- Visible upper body of a robotic mower. It floats 5 mm fore and aft over the chassis with the skirt it is fixed to, and people lift the 10 kg machine by it.
- Datum: ground under the rear axle; x to tail, y right, z up, in mm.
- Skirt seats, with 3.5 screws from below: (-150,-152,158) (-228,-150,158) (-384,±46,124) (-283,153,158) (-140,165,158).
- Two magnets, 10 across and 4 high, with undersides at (-272,-20,166) and (73,-10,160), above sensors. A chassis stop faces the front one at x -284.
- These rise through it: a display pod, x -215 to -79, y -75 to 13; a motor hump, radius 51 at (-205,92), under a cap of radius 56.4 that starts at z 204; a dial tower, radius 43 at (-115,79); a ribbed barrel lying crosswise, radius 35 about x 0, z 150, y -71 to 71.
- Rain sensor at (84,48), open to the sky.
- Rear wheels: 205 across, y ±138 to ±178.
- Sun, rain, knocks. 30,000 a year.

Bodywork that stands in the sun all season needs a plastic that does not yellow or turn brittle, so this is white ASA, injection moulded. The wall is 3.2 mm for handling and knocks.

The side walls lean inward by 4.7°, which gives the mould ample draft. The large top opening, the rain sensor's notch and the wheel arches are shaped to leave the same way.

Round the hump and dial tower the shell rises in a collar. At the front of the hump it stays about 6 mm clear, more than the 5 mm of float. It stops at z 203, just under the cap, so the cap shades the gap from rain.

Six bosses run down to the skirt's seats with 2.8 mm pilots, spreading the lifting load round the body. Two of them reach below the right-hand edge to find the skirt. Moulded pockets place both magnets. The front one sits in a hollow post, which also serves as the stop when the shell moves forward.

The part in build123d (millimetres):

```python
"""Shell."""

import math
from functools import cache
from build123d import *

SHELL_WALL = 3.2
DRAFT = 1.5
PILOT = 2.8
BOSS = 8.0
AXLE_Z = 102.5
CUTTER = (-205, 92)
DIAL_REACH, DIAL_HEADING = 91, -8
DIAL = (CUTTER[0] + DIAL_REACH * math.cos(math.radians(DIAL_HEADING)), CUTTER[1] + DIAL_REACH * math.sin(math.radians(DIAL_HEADING)))
SHELL_FOOT, SHELL_LEAN = 67, 4.7
SHELL_PLAN = [(-55, -185), (-130, -186), (-205, -186), (-258, -183), (-303, -172), (-343, -152), (-375, -126), (-402, -95), (-424, -52), (-436, -2),
              (-429, 42), (-410, 88), (-383, 133), (-350, 168), (-305, 187), (-245, 193), (-150, 190), (-55, 186)]
SHELL_TAIL = [(-55, 122.5, 0), (52, 122.5, 40), (96, 70, 8), (96, -70, 8), (52, -122.5, 40), (-55, -122.5, 0)]
SHOULDER = [((125, -180, 135), (125, -86, 166), 4), ((55, -180, 152), (55, -99, 183), 4), ((-30, -179, 163), (-30, -105, 189), 4),
            ((-115, -178, 166), (-112, -108, 191), 4), ((-200, -178, 166), (-195, -110, 192), 4), ((-265, -174, 160), (-255, -110, 190), 4),
            ((-322, -157, 146), (-305, -106, 181), 4), ((-368, -126, 127), (-350, -96, 166), 3), ((-403, -87, 108), (-386, -75, 146), 2),
            ((-425, -44, 100), (-409, -41, 132), 1), ((-433, 0, 99), (-417, 0, 128), 1), ((-425, 44, 104), (-409, 41, 132), 1),
            ((-403, 92, 117), (-386, 76, 146), 2), ((-368, 143, 136), (-350, 98, 166), 3), ((-322, 173, 155), (-305, 108, 181), 4),
            ((-265, 184, 167), (-255, 112, 190), 4), ((-200, 184, 169), (-195, 112, 192), 4), ((-115, 180, 168), (-112, 110, 191), 4),
            ((-30, 179, 163), (-30, 105, 189), 4), ((55, 180, 152), (55, 99, 183), 4), ((125, 180, 135), (125, 86, 166), 4)]
BONNET_Y = (0, 40, 70, 90, 108, 135, 230)
BONNET = {-452: (103, 103, 103, 104, 107, 113, 133), -418: (127, 126, 126, 128, 131, 137, 157), -388: (147, 146, 145, 148, 152, 158, 178),
          -350: (164, 162, 160, 164, 169, 175, 195), -305: (178, 176, 173, 177, 182, 188, 208), -255: (186, 184, 181, 185, 190, 196, 216),
          -190: (188, 186, 184, 188, 192, 198, 218), -115: (181, 181, 183, 188, 192, 198, 218), -55: (172, 172, 173, 182, 191, 199, 219),
          5: (171, 171, 172, 180, 189, 197, 217), 60: (170, 170, 172, 180, 186, 194, 214), 110: (165, 166, 168, 171, 175, 183, 201)}
HEM_LEFT = [(-450, 94, 0), (-405, 95, 12), (-368, 68, 14), (-268, 68, 16), (-213, 146, 26), (-75, 152, 0)]  # lower edges, from the side
HEM_RIGHT = [(-450, 94, 0), (-431, 94, 0), (-400, 106, 60), (-341, 117, 8), (-321, 148, 6), (-280, 161, 60), (-246, 164, 0), (-243, 161, 0), (-75, 161, 0)]
HEM_TAIL = [(-200, 176, 0), (-122, 177, 0), (-94, 173, 10), (-70, 160, 10), (70, 160, 10), (94, 173, 10), (122, 177, 0), (200, 176, 0)]
OPENING = [(-227, -84, 16), (-72, -84, 6), (-66, -74, 6), (36, -74, 8), (49, -62, 8), (49, 62, 8), (36, 74, 8), (-50, 74, 5), (-58, 93, 20), (-79, 113, 20), (-112, 122, 0), (-200, 100, 0), (-238, 60, 0), (-227, 30, 0)]
RAIN_NOTCH = [(110, 10, 0), (110, 70, 0), (73, 60, 5), (73, 21, 5)]
COLLAR_TOP = 203
SHELL_SCREWS = [(-150, -152, 158), (-228, -150, 158), (-384, -46, 124), (-384, 46, 124), (-283, 153, 158), (-140, 165, 158)]
SHELL_PILOTS = (18, 17, 19, 19, 15, 13)
ARCH = [(118, 99), (135, 121), (200, 126)]  # wheel arch: y and radius
DECK = 164
TAIL_DECK = 157
BARREL_Z = 150
BARREL_R = 35
MAGNET, TAIL_MAGNET, MAGNET_SIZE = (-272, -20, DECK + 2), (73, -10, TAIL_DECK + 3), (10, 4)  # on the shell, each over a Hall sensor


def tan(degrees):
    return math.tan(math.radians(degrees))


def polar(r, degrees, about=(0, 0)):
    return about[0] + r * math.cos(math.radians(degrees)), about[1] + r * math.sin(math.radians(degrees))


def outline(corners, inset=0.0, plane=Plane.XY):
    """A closed wire through corners (x, y, radius), drawn in by inset."""
    spots = [Vector(*c[:2]) for c in corners]
    hand = math.copysign(1, sum(a.cross(b).Z for a, b in zip(spots, spots[1:] + spots[:1])))
    runs = []
    for i, p in enumerate(spots):
        u, v = (p - spots[i - 1]).normalized(), (spots[(i + 1) % len(spots)] - p).normalized()
        m, n = (Vector(-w.Y, w.X) * hand for w in (u, v))
        p, turn = p + (m + n) * (inset / (1 + m.dot(n))), math.atan2(u.cross(v).Z, u.dot(v))
        radius = corners[i][2] if len(corners[i]) > 2 else 0
        if radius:
            radius = max(radius - inset * hand * math.copysign(1, turn), 0.3)
            back, sag = radius * abs(math.tan(turn / 2)), radius / math.cos(turn / 2) - radius
            runs.append([p - u * back, p + (v - u).normalized() * sag, p + v * back])
        else:
            runs.append([p])
    edges = []
    for run, after in zip(runs, runs[1:] + runs[:1]):
        if len(run) == 3:
            edges.append(Edge.make_three_point_arc(*map(plane.from_local_coords, run)))
        edges.append(Edge.make_line(plane.from_local_coords(run[-1]), plane.from_local_coords(after[0])))
    return Wire(edges)


def oblong(x, y, length, width, radius=0):
    return [(x + i * length / 2, y + j * width / 2, radius) for i, j in ((-1, -1), (1, -1), (1, 1), (-1, 1))]


def stack(corners, levels, plane=Plane.XY):
    """A ruled solid through the outline at levels (height, inset)."""
    return Solid.make_loft([outline(corners, inset, plane.offset(z)) for z, inset in levels], ruled=True)


def block(corners, z0, z1, inset=0.0, draft=DRAFT, plane=Plane.XY):
    """A drafted extrusion that narrows from z0 toward z1."""
    if not draft:
        return Solid.extrude(Face(outline(corners, inset, plane.offset(z0))), plane.z_dir * (z1 - z0))
    return stack(corners, [(z0, inset), (z1, inset + abs(z1 - z0) * tan(draft))], plane)


def across(corners, y0, y1, inset=0.0):
    """A side view (x, z), extruded along y."""
    return block(corners, -y0, -y1, inset, 0, Plane.XZ)


def along(corners, x0, x1, inset=0.0):
    """An end view (y, z), extruded along x."""
    return block(corners, x0, x1, inset, 0, Plane.YZ)


def under(line, floor=0):
    """Closes a line of corners down to the floor."""
    return list(line) + [(line[-1][0], floor, 0), (line[0][0], floor, 0)]


def turned(profile, at=(0, 0)):
    """A half section (radius, z, corner radius), revolved about an upright axis."""
    return Solid.revolve(Face(outline(profile, 0, Plane.XZ)), 360, Axis.Z).translate((*at[:2], 0))


def peg(at, d, z0, z1, draft=0.6):
    """An upright boss or core pin, d across at z0 and narrowing toward z1."""
    return turned([(0, z0), (d / 2, z0), (d / 2 - abs(z1 - z0) * tan(draft), z1), (0, z1)], at)


def boss(at, tip, root, depth, d=BOSS, pilot=PILOT):
    """A screw boss with its pilot hole, drafted from the root to the tip."""
    way = math.copysign(1, root - tip)
    return turned([(pilot / 2, tip), (d / 2, tip), (d / 2 + abs(root - tip) * tan(0.6), root), (0, root), (0, tip + way * depth), (pilot / 2 - depth * tan(0.55), tip + way * depth)], at)


def oval(a, ra, b, rb, z):
    """The wire round two circles."""
    heading = math.degrees(math.atan2(b[1] - a[1], b[0] - a[0]))
    spread = math.degrees(math.acos((ra - rb) / math.dist(a, b)))
    p = [(*polar(r, heading + t, c), z) for r, t, c in ((ra, spread, a), (ra, 180, a), (ra, -spread, a), (rb, -spread, b), (rb, 0, b), (rb, spread, b))]
    return Wire([Edge.make_three_point_arc(*p[:3]), Edge.make_line(p[2], p[3]), Edge.make_three_point_arc(*p[3:]), Edge.make_line(p[5], p[0])])


def inward(plan):
    """Unit vectors into a plan line that runs from the left tail round the nose."""
    line = Edge.make_spline(plan, parameters=paces(plan))
    return [Vector(t.Y, -t.X) for t in (line.tangent_at(Vector(*p)) for p in plan)]


def paces(points):
    return [sum(math.dist(a, b) for a, b in zip(points[:i], points[1:i + 1])) for i in range(len(points))]


def flipped(shape):
    return shape.mirror(Plane.XZ)


def shell_wall(inset):
    """The leaning side wall, as a solid."""
    wires = []
    for z in (50, 215):
        front = [Vector(*p, z) + n * (inset + (z - SHELL_FOOT) * tan(SHELL_LEAN)) for p, n in zip(SHELL_PLAN, inward(SHELL_PLAN))]
        lean = (z - 180) * tan(2)
        corners = [(x - (0 if r else 1.5 * lean), y, r) for x, y, r in SHELL_TAIL]
        tail = outline(corners, inset + lean, Plane.XY.offset(z)).edges().sort_by(Axis.X)[1:]
        ends = Wire(tail).vertices().sort_by(Axis.X)[:2].sort_by(Axis.Y)
        wires.append(Wire([Edge.make_spline(front, parameters=paces(SHELL_PLAN)), Edge.make_line(front[-1], ends[1]), *tail, Edge.make_line(ends[0], front[0])]))
    return Solid.make_loft(wires, ruled=True)


def over_shoulder(inset):
    """All above the crowned band between the side crease and the ridge."""
    creases, rails = [rib[0] for rib in SHOULDER], []
    for t in (-0.3, 0.45, 1.2):
        points = []
        for (crease, ridge, crown), way in zip(SHOULDER, inward([c[:2] for c in creases])):
            chord = Vector(ridge) - Vector(crease)
            lift = chord.cross(Vector(0, 0, 1).cross(way)).normalized()
            points.append(Vector(crease) + chord * t + lift * (4 * crown * t * (1 - t) - inset))
        rails.append(Wire(Edge.make_spline(points, parameters=paces(creases))))
    return Solid.extrude(Shell.make_loft(rails).face(), (0, 0, 200))


def over_bonnet(inset):
    """All above the bonnet and the trough that runs on to the tail."""
    ys, xs, rails = [-y for y in BONNET_Y[:0:-1]] + list(BONNET_Y), list(BONNET), []
    for i, x in enumerate(xs):
        a, b = xs[max(i - 1, 0)], xs[min(i + 1, len(xs) - 1)]
        drop = inset * math.hypot(1, (BONNET[b][0] - BONNET[a][0]) / (b - a))
        rails.append(Wire(Edge.make_spline([(x, y, z - drop) for y, z in zip(ys, BONNET[x][:0:-1] + BONNET[x])], parameters=ys)))
    return Solid.extrude(Shell.make_loft(rails).face(), (0, 0, 200))


def collar(inset):
    """The white collar that rises round the motor hump and the dial's tower."""
    foot = oval((CUTTER[0] + 1, CUTTER[1] + 10), 73 - inset, (DIAL[0] - 4, DIAL[1]), 57 - inset, 160)
    return Solid.make_loft([foot, oval(CUTTER, 58.5 - inset, DIAL, 50 - inset, 207 + inset / 4)], ruled=True)


def arch(inset, first=ARCH[0][0]):
    """The wheel arch on the right, as a solid."""
    wires = []
    for y, r in [(first, ARCH[0][1] + (first - ARCH[0][0]) * (ARCH[1][1] - ARCH[0][1]) / (ARCH[1][0] - ARCH[0][0]))] + ARCH[1:]:
        r -= inset * (1 if y > ARCH[0][0] + 10 else 1.5)
        a, b, c = ((x, y, z) for x, z in (polar(r, t, (0, AXLE_Z)) for t in (178, 130, 82)))
        rest = [c, (c[0], y, 10), (a[0] - (a[2] - 10) * tan(2), y, 10), a]
        wires.append(Wire([Edge.make_three_point_arc(a, b, c), *(Edge.make_line(p, q) for p, q in zip(rest, rest[1:]))]))
    return Solid.make_loft(wires, ruled=True)


def eyebrow(inset):
    """The swelling at each end of the ribbed barrel."""
    profile = [(0, 68 - inset), (BARREL_R + 3 - inset, 68 - inset), (BARREL_R + 3 - inset, 84 - inset / 2, 12 - inset), (BARREL_R - 9 - inset, 104), (0, 104)]
    return turned(profile).rotate(Axis.Z, 90).rotate(Axis.X, -90).translate((0, 0, BARREL_Z)) & block(oblong(0, 90, 100, 80), 163 - inset, 200, draft=0)


def shell_form(inset):
    form = shell_wall(inset) - over_shoulder(inset) - over_bonnet(inset)
    return form + collar(inset) + eyebrow(inset) + flipped(eyebrow(inset))


@cache
def make_shell():
    (d, high), z = MAGNET_SIZE, MAGNET[2]
    keeper = turned([(d / 2, z), (7, z), (7.4, 195), (0, 195), (0, z + 14), (3.7, z + 14), (4, z + high), (d / 2, z + high)], MAGNET)  # holds the magnet
    room = shell_form(SHELL_WALL).cut(keeper, peg(TAIL_MAGNET, 14, TAIL_MAGNET[2] - 1, 175, -1), *(boss(p, p[2], 200, depth) for p, depth in zip(SHELL_SCREWS, SHELL_PILOTS)))
    outside = shell_form(0)
    with BuildPart() as shell:
        add(outside - room)
        add(across([(-280, COLLAR_TOP), (-150, COLLAR_TOP), (-72, 193), (-50, 193), (-50, 215), (-280, 215)], 20, 160), mode=Mode.SUBTRACT)
        add(block(OPENING, 215, 161, inset=-1, draft=1), mode=Mode.SUBTRACT)
        add(along([(10, 188), (44, 188), (76, 204), (76, 215), (10, 215)], -280, -200), mode=Mode.SUBTRACT)
        add(block(RAIN_NOTCH, 185, 150, draft=1), mode=Mode.SUBTRACT)
        add(across(under(HEM_LEFT), -220, 0), mode=Mode.SUBTRACT)
        add(across(under(HEM_RIGHT), 0, 220).cut(*(peg(p, BOSS + 1, p[2] - 1, COLLAR_TOP, 0) for p in SHELL_SCREWS[4:])), mode=Mode.SUBTRACT)  # two bosses reach below the hem, to the skirt
        add(along(under(HEM_TAIL), -75, 120), mode=Mode.SUBTRACT)
        add([arch(-1.2, 123.2), flipped(arch(-1.2, 123.2))], mode=Mode.SUBTRACT)
        add(peg(TAIL_MAGNET, d, TAIL_MAGNET[2] - 1, TAIL_MAGNET[2] + high, 0), mode=Mode.SUBTRACT)
    return shell.part


result = make_shell()
```
